Two side latches hold the tub of a pool cleaner to its top; design one that serves both sides. It has to open with one finger, without tools, after every run.

Datum: machine centre at floor level, x outward, z up.
- Hinge: two 2 mm pins at x = 161, z = 91, standing inward from frame cheeks at y = ±38.6 to y = ±29.5.
- Tub ledge: underside at z = 70.9, from x = 155 to 160.2, 64 mm long.
- Tub catch: a downward rib in the middle, 26 mm long, its inner lower edge at x = 147.4, z = 68.6. The pocket's back wall is at x = 143 at that height, and its roof at z = 72.
- Tub's rim behind the latch: x = 162.5 at z = 78.5.
- Shell's arch above: z = 101.8 in the middle, 98 at the cheeks.

When the machine is lifted full, each latch carries up to 40 N. It should let go at about 20 N at its foot and swing 70°. Sun, chlorine, grit. 120,000 a year.

Carrying and clicking are kept apart, so that the spring takes little of the tub's weight.

**Carrying.** Two hooks, each 17 mm wide and 2.5 mm deep at the root, reach under the ledge with 0.4 mm of play. At 20 N each on a 5.2 mm arm they see about 6 MPa. They bear at most 3.5 mm inside the hinge line, so 40 N pushes the foot open with under 6 N.

**Clicking.** Between them a tongue 24 mm wide tapers from 1.7 to 1.3 mm and ends in a 60° barb behind the catch. It must bend about 7° on each opening, which calls for acetal. For the sun and the chlorine it has to be a UV-stabilised copolymer: plain acetal turns brittle in sunlight, and the homopolymer stands chlorine less well. The 20 N release is an estimate to be tested.

The plate is 76.6 mm wide and 2.5 mm thick, which leaves 0.3 mm at each cheek, and it bears three low ribs. Its knuckles have 2.2 mm holes for the pins. It is injection moulded toward its face, with slides for the barb and the pin holes.

The part in CadQuery (millimetres):

```python
"""Latch."""

import math
import cadquery as cq

DRAFT = 1
RIB_DRAFT = 0.6
LATCH_AXIS, LATCH_HALF, LATCH_FACE_X, LATCH_T, LATCH_FOOT_Z = (161, 91), 38.3, 165.2, 2.5, 66
LATCH_PIN = (2, 20)
LATCH_PIN_Y = 29.5
LATCH_TOP = [(LATCH_HALF, 93.8, 1.5), (20, 98.8, 70)]  # y, z
LEDGE_Z = 70.9
HOOK_X = 156
HOOK_W = 17
HOOK_PLAY = 0.4
CATCH, BARB_TOP, BARB_SLOPE, BARB_TIP_X = (147.4, 68.6), 71.2, 60, 143.8  # x, z of the catch's edge; the barb lies behind it and holds the latch shut, as the tub's weight on the hooks pushes it open
TONGUE_W, TONGUE_Z, TONGUE_T = 24, 68.3, (1.7, 1.3)  # by estimate it lets go at 20 N on the latch's foot, and at 13 to 29 N with the top 0.5 low or high
LATCH_LEAN = 1.5
LATCH_RIBS = [(91.5, 47), (87, 54), (82.5, 61)]  # z, length


def tan(degrees):
    return math.tan(math.radians(degrees))


def both_sides(half):
    """Corners on the +x side, and their mirror images."""
    return half + [(-p[0], *p[1:]) for p in half[::-1]]


def corners(x, y):
    return [(x, y), (-x, y), (-x, -y), (x, -y)]


def outline(plane, points, grow=0):
    """A closed wire on the workplane through corners (x, y) or (x, y, radius), moved outward by grow."""
    ring = [cq.Vector(p[0], p[1]) for p in points]
    ends = []
    for k, corner in enumerate(ring):
        a, b = (corner - ring[k - 1]).normalized(), (ring[(k + 1) % len(ring)] - corner).normalized()
        corner = corner + cq.Vector(a.y + b.y, -a.x - b.x) * (grow / (1 + a.dot(b)))
        r = points[k][2] + grow if len(points[k]) > 2 and points[k][2] else 0
        back = r * math.tan(a.getAngle(b) / 2)
        ends.append((corner - a * back, corner + b * back))
    wire = plane.moveTo(ends[-1][1].x, ends[-1][1].y)
    for start, end in ends:
        wire = wire.lineTo(start.x, start.y)
        if (end - start).Length > 1e-6:
            wire = wire.tangentArcPoint((end.x, end.y), relative=False)
    return wire.close()


def oblong(half, radius, at=(0, 0)):
    return [(at[0] + x, at[1] + y, radius) for x, y in corners(*half)]


def prism(points, x_wide, x_narrow, draft=DRAFT):
    """The outline (y, z) at x_wide, drawn in by the draft toward x_narrow."""
    wide = outline(cq.Workplane("YZ", origin=(x_wide, 0, 0)), points)
    narrow = wide.workplane(offset=x_narrow - x_wide)
    return outline(narrow, points, -abs(x_narrow - x_wide) * tan(draft)).loft(ruled=True)


def across_y(points, y0, y1):
    """A front profile (x, z), from y0 to y1."""
    return outline(cq.Workplane("XZ", origin=(0, y0, 0)), points).extrude(y0 - y1)


def barb_x(z):
    """The barb's face, which passes through the catch's edge."""
    return CATCH[0] - (z - CATCH[1]) / tan(BARB_SLOPE)


def tongue_profile():
    back = LATCH_FACE_X - LATCH_T
    root = [(back + 0.5, TONGUE_Z - TONGUE_T[0]), (back + 0.5, BARB_TOP), (back - LATCH_LEAN, BARB_TOP), (back - LATCH_LEAN - 0.1, TONGUE_Z, 0.8)]
    barb = [(barb_x(TONGUE_Z), TONGUE_Z), (barb_x(BARB_TOP), BARB_TOP), (BARB_TIP_X + 1.2, BARB_TOP), (BARB_TIP_X, BARB_TOP - 1), (BARB_TIP_X, TONGUE_Z - TONGUE_T[1] + 0.05)]
    return root + barb


def make_latch():
    x, z = LATCH_AXIS
    back, hook_z = LATCH_FACE_X - LATCH_T, LEDGE_Z - HOOK_PLAY
    face = both_sides([(LATCH_HALF, LATCH_FOOT_Z, 7), *LATCH_TOP])
    latch = prism(face, back - 2, LATCH_FACE_X + 1).intersect(
        across_y([(back, 60), (back, 80, 60), (back - LATCH_LEAN, 100), (LATCH_FACE_X - LATCH_LEAN, 100), (LATCH_FACE_X, 80, 60), (LATCH_FACE_X, 60)], -50, 50)
    )
    for rib_z, length in LATCH_RIBS:
        root = LATCH_FACE_X - (rib_z - 80) * LATCH_LEAN / 20
        latch = latch.union(prism(oblong((length / 2, 1.5), 1.4, (0, rib_z)), root - 0.4, root + 0.7, 25))

    # knuckles, two hooks that bear the tub, and between them a spring tongue that clicks behind its catch
    knuckle = [(x + 2, z + 2.3), (x - 2.3, z + 2.2, 2.1), (x - 2.3, z - 2.2, 2.1), (x + 2, z - 2.3)]
    hook = [(back + 0.5, hook_z + 0.05), (HOOK_X + 1.5, hook_z), (HOOK_X, hook_z - 0.9), (HOOK_X, hook_z - 2.3), (back + 0.5, hook_z - 2.45)]
    for side in (1, -1):
        pin_hole = (
            cq.Workplane("XZ", origin=(x, (LATCH_PIN_Y - 1) * side, z))
            .circle((LATCH_PIN[0] + 0.2) / 2)
            .extrude(-(50 - (LATCH_PIN_Y - 1)) * side)
        )
        hook_sides = prism(oblong((HOOK_W / 2, 5), 0, (((TONGUE_W + HOOK_W) / 2 + 2) * side, hook_z)), back + 0.5, HOOK_X - 1, RIB_DRAFT)
        latch = (
            latch.union(across_y(knuckle, (LATCH_PIN_Y + 2) * side, (LATCH_HALF - 0.3) * side))
            .cut(pin_hole)
            .union(across_y(hook, -40, 40).intersect(hook_sides))
        )
    tongue_sides = prism(oblong((TONGUE_W / 2, 5), 0, (0, TONGUE_Z)), back + 0.5, BARB_TIP_X - 1, RIB_DRAFT)
    return latch.union(across_y(tongue_profile(), -20, 20).intersect(tongue_sides))


result = make_latch()
```
